On the 5.5 mm square crossbar of a three-pole 380 V breaker, a bush stands on each side of every pole's contact carrier, six per breaker and 600,000 a year. Measured from the pole's centre plane, the carrier's face is at 2.6 mm, and a live contact-spring tail bears on the bush at about 3.3 mm, on a 10 mm diameter; at the middle pole a steel side plate from 10.2 to 11.4 mm, with a 10.25 mm hole, carries the turning crossbar and must keep it from shifting sideways. The pole's wall stands at 13.3 mm, spring coils leave a radius of 7.1 mm round the crossbar's axis, and the bush must insulate and last 10,000 operations of 22° in dry air.

One piece has to be a bearing, a spring seat and an insulator, and the same piece should serve all three poles. Glass-filled flame-retardant PBT is injection moulded for it: it insulates, and the glass keeps it stiff under the spring's tail.

The body is 10 mm in diameter, for the spring's tail and for the side plate's hole, where it turns with 0.25 mm of play. A 13 mm flange, 2 mm thick, stands 0.1 mm inside the plate. It cannot pass the hole, so the two middle bushes fix the crossbar sideways. Beyond the flange a 2.9 mm journal goes through the plate and ends 0.3 mm from the pole's wall.

The square bore grips only over its first 3 mm, at 5.45 mm on the 5.5 mm bar. The rest opens to 5.8 mm, so only 3 mm of the bore has to be forced along the bar. At the corners of the square, about 0.9 mm of wall remains.

CAD program (CadQuery, mm):

```python
"""Bush. Z runs outward along the crossbar from the end beside the carrier, which stands 2.7 mm from the pole's centre plane."""

import cadquery as cq

DRAFT, PLAY = 0.5, 0.1
ARM_T = 3
SQUARE = 5.5
BUSH_D = 10
CARRIER_T = 1
CHEEK_X = ARM_T / 2 + PLAY
LOWER_X = CHEEK_X + CARRIER_T + PLAY
FRAME_X = 10.2
BUSH_L = FRAME_X - PLAY - LOWER_X

journal = 2.9
bush = (
    cq.Workplane("XY")
    .circle(BUSH_D / 2)
    .extrude(BUSH_L - 2)
    .faces(">Z")
    .workplane()
    .circle(13 / 2)
    .extrude(2)
    .faces(">Z")
    .workplane()
    .circle(BUSH_D / 2)
    .extrude(journal)
)
bush = (
    bush.faces(">Z")
    .workplane()
    .rect(SQUARE + 0.3, SQUARE + 0.3)
    .cutBlind(-(BUSH_L + journal - 3), taper=DRAFT)
)
bush = (
    bush.faces("<Z")
    .workplane()
    .rect(SQUARE - 0.05, SQUARE - 0.05)
    .cutBlind(-3)  # grips the crossbar
)

result = bush
```
